Users pull this plug from a crowded power strip by hand; it has no latch. Design the part they hold.
- Datum: centre of the plug's mouth, z toward the cord.
- In front: a hard shroud, 26 × 33 at its back face, z 22.5. Three ribs, 1.5 thick, run back from it to z 49.5, with ledges 18 wide that stand out 1.5 at z 25.5 to 27.5.
- Three bare crimps between the ribs, to z 30.5, must end up covered.
- Cord: PVC sheath, 8 across, from z 41. It must bear a 60 N pull without loading the crimps, and bend at the exit without kinking.
- Room: 30 × 38 in section, 85 from the mouth.
- −5 to 45 °C, indoors.
- 100,000 a year; never opened again.

Moulding soft PVC round shroud, crimps and cord covers the joints and anchors the sheath without a clamp. The sheath is buried for 33 mm and fuses to the body; the ledges hold the body to the shroud.

For the hand, the grip narrows from 25 × 31.5 behind the shroud to a waist of 17.5 × 21. A sunk panel, 18 wide, lies in each wide face. Behind the waist a flange, 21.5 × 24.5 and 8 long, stands about 2.6 above the panels' floors, so the fingers pull on a step and not by friction alone.

The tail runs to z 74, 17.5 tapering to 16 across. Solid, it would be too stiff to protect the cord, so four rounds of slots cut it to an 11.5 core. Webs 3 wide bridge the slots and alternate by 90°, so the tail can bend both ways.

The mould parts along the cord, between the wide faces, with 2° of draft on each side.

The model, in CadQuery:

```python
"""Plug body."""

from math import copysign, cos, radians, sin, tan
import cadquery as cq

DRAFT, CROWN = 0.6, 2  # draft of the hard mouldings and of the PVC bodies
WALL = 1.3
CORD_D = 8
CORE_D, CORE_R = 2.8, 1.8  # a core, and its distance from the cord's middle
BARREL_D = 3.2
BLADE_T = 2
BLADE_PITCH = 13
EARTH_OFFSET = 8
BLADE_TAIL = 8
SHROUD_W, SHROUD_H, SHROUD_R, SHROUD_L = 25.5, 32.5, 3, 22.5
RIB_X, RIB_T, RIB_EDGE = 6.4, 1.5, [(12.5, SHROUD_L), (12.3, 28), (8.5, 39), (8.2, 49.5)]  # a rib's edge is (y, z)
NOTCH_W, NOTCH_Z, BARRIER_L = 10.4, 35, 9
KEY_T, KEY_W, KEY_L, KEY_Z = 1.5, 18, 2, 25.5
GRIP = [(SHROUD_L, 25, 31.5), (28, 24.5, 31), (33, 22, 27), (39, 18.5, 22), (45, 17.5, 21)]
PANEL_H, PANEL = 18, [(11, 28.5), (8.1, 40)]  # the finger panel's floor, (x, z)
FLANGE_Z, FLANGE_L, FLANGE_W, FLANGE_H, FLANGE_R = 43.5, 8, 21.5, 24.5, 2.5
PLUG_L, TAIL_D = 74, (17.5, 16)
SLOT_Z, SLOT_PITCH, SLOTS, SLOT_W, SLOT_WEB, SLOT_ROOT = 54.5, 5, 4, (1.3, 2.3), 3, 11.5
RIM_R = 0.6
SHEATH_Z = 41  # where the sheath ends
LAY = [0, 120, 240]
BLADE_XY = [(EARTH_OFFSET / 2, 0), (-EARTH_OFFSET / 2, BLADE_PITCH / 2), (-EARTH_OFFSET / 2, -BLADE_PITCH / 2)]  # earth, neutral, line


def crowned(rows, radius):
    """A smooth grip through rows, with draft to both sides of the parting plane x = 0."""
    sections = []
    for z, w, h in rows:
        corner = h / 2 - w / 2 * tan(radians(CROWN))
        points = [(0, -h / 2), (w / 2, -corner), (w / 2, corner), (0, h / 2), (-w / 2, corner), (-w / 2, -corner)]
        section = cq.Wire.makePolygon([cq.Vector(x, y, z) for x, y in points], close=True)
        corners = [v for v in section.Vertices() if abs(v.X) > 1]
        sections.append(section.fillet2D(radius, corners))
    return cq.Workplane(obj=cq.Solid.makeLoft(sections))


def pad(z, length, w, h, radius):
    """A rounded flange across a grip, with draft to both sides of the parting plane x = 0."""
    return (
        cq.Workplane("YZ", origin=(0, 0, z + length / 2))
        .sketch()
        .rect(h, length)
        .vertices()
        .fillet(radius + 0.7)
        .finalize()
        .extrude(w / 2, taper=CROWN)
        .faces(">X")
        .edges()
        .fillet(radius)
        .mirror("YZ", union=True)
    )


def lead(angle, z, end):
    """The way of a core from the sheath's end to its barrel."""
    start = (CORE_R * cos(radians(angle)), CORE_R * sin(radians(angle)), z)
    return cq.Workplane("XY").spline([start, end], tangents=[(0, 0, -1), (0, 0, -1)], scale=False)


def potted(leads, sheath_z, end):
    """The sheath and its three cores, as a body is moulded round them and anchors them."""
    cord = cq.Workplane("XY", origin=(0, 0, sheath_z)).circle(CORD_D / 2).extrude(end + 20 - sheath_z)
    for way in leads:
        start = way.val().startPoint().toTuple()
        cord = cord.union(cq.Workplane("XY", origin=start).circle(CORE_D / 2).sweep(way))
    return cord


PLUG_LEADS = [lead(angle, SHEATH_Z, (x, y, SHROUD_L + BLADE_TAIL)) for angle, (x, y) in zip(LAY, BLADE_XY)]


def shroud_shape():
    """The shroud's outside: a box, and behind it three ribs that part the crimps and keep the PVC's wall even."""
    end = RIB_EDGE[-1][1]
    shape = (
        cq.Workplane("XY")
        .sketch()
        .rect(SHROUD_W, SHROUD_H)
        .vertices()
        .fillet(SHROUD_R)
        .finalize()
        .extrude(SHROUD_L, taper=-DRAFT)
        .faces("<Z")
        .edges()
        .fillet(RIM_R)
    )
    # the ribs, notched for the sheath
    outline = (
        cq.Workplane("YZ")
        .polyline([(0, SHROUD_L), *RIB_EDGE, (NOTCH_W / 2 + 0.2, end), (NOTCH_W / 2, NOTCH_Z), (0, NOTCH_Z)])
        .close()
        .extrude(SHROUD_W, both=True)
        .mirror("XZ", union=True)
    )
    ribs = (
        cq.Workplane("XY", origin=(0, 0, SHROUD_L))
        .rarray(RIB_X, 1, 3, 1)
        .rect(RIB_T, SHROUD_H)
        .extrude(end - SHROUD_L, taper=DRAFT)
        .intersect(outline)
    )
    # a barrier between line and neutral
    barrier = (
        cq.Workplane("XY", origin=(-RIB_X / 2, 0, SHROUD_L))
        .rect(RIB_X, WALL)
        .extrude(BARRIER_L, taper=DRAFT)
    )
    # two ledges key into the body
    keys = (
        cq.Workplane("XY", origin=(0, 0, KEY_Z))
        .rarray(2 * RIB_X + RIB_T / 2 + KEY_T, 1, 2, 1)
        .rect(RIB_T / 2 + KEY_T, KEY_W)
        .extrude(KEY_L)
    )
    return shape.union(ribs).union(barrier).union(keys)


def plug_shape():
    """The plug body's outside: waisted grip, pull flange and slotted tail."""
    flange_back = FLANGE_Z + FLANGE_L
    # a finger panel in each wide face
    panel = (
        cq.Workplane("XZ")
        .polyline([*PANEL, (PANEL[1][0], flange_back), (SHROUD_W, flange_back), (SHROUD_W, PANEL[0][1] - 1)])
        .close()
        .extrude(PANEL_H / 2, both=True)
    )
    profile = (
        cq.Sketch()
        .polygon([
            (0, flange_back - FLANGE_R),
            (TAIL_D[0] / 2, flange_back - FLANGE_R),
            (TAIL_D[1] / 2, PLUG_L - 0.8),
            (CORD_D / 2, PLUG_L),
            (0, PLUG_L),
            (0, flange_back - FLANGE_R),
        ])
        .vertices(">>X[-2]")
        .fillet(1.2)
    )
    tail = cq.Workplane("XZ").placeSketch(profile).revolve(360, (0, 0, 0), (0, 1, 0))
    shape = (
        crowned(GRIP, SHROUD_R)
        .cut(panel)
        .cut(panel.mirror("YZ"))
        .union(pad(FLANGE_Z, FLANGE_L, FLANGE_W, FLANGE_H, FLANGE_R))
        .union(tail)
    )
    for k in range(SLOTS):  # the slots let the tail bend; their webs alternate
        z, inner, outer = SLOT_Z + k * SLOT_PITCH, SLOT_ROOT / 2, TAIL_D[0] / 2 + 1
        web = cq.Workplane("XY").box(2 * TAIL_D[0], SLOT_WEB, 2 * PLUG_L).rotate((0, 0, 0), (0, 0, 1), 90 * k)
        slot = (
            cq.Workplane("XZ")
            .polyline([(inner, z - SLOT_W[0] / 2), (outer, z - SLOT_W[1] / 2), (outer, z + SLOT_W[1] / 2), (inner, z + SLOT_W[0] / 2)])
            .close()
            .revolve(360, (0, 0, 0), (0, 1, 0))
            .cut(web)
        )
        shape = shape.cut(slot)
    return shape


def plug_insert():
    """What the plug body is moulded over, as one filled shape."""
    insert = shroud_shape()
    for x, y in BLADE_XY:  # no melt gets into a barrel, nor between it and the rib that it lies on
        barrel = cq.Workplane("XY", origin=(x, y, SHROUD_L)).circle(BARREL_D / 2).extrude(BLADE_TAIL)
        filler = (
            cq.Workplane("XY", origin=(x + copysign(BARREL_D / 2, x), y, SHROUD_L))
            .rect(BARREL_D / 2, BLADE_T)
            .extrude(BLADE_TAIL)
        )
        insert = insert.union(barrel).union(filler)
    return insert.union(potted(PLUG_LEADS, SHEATH_Z, PLUG_L))


result = plug_shape().cut(plug_insert())
```
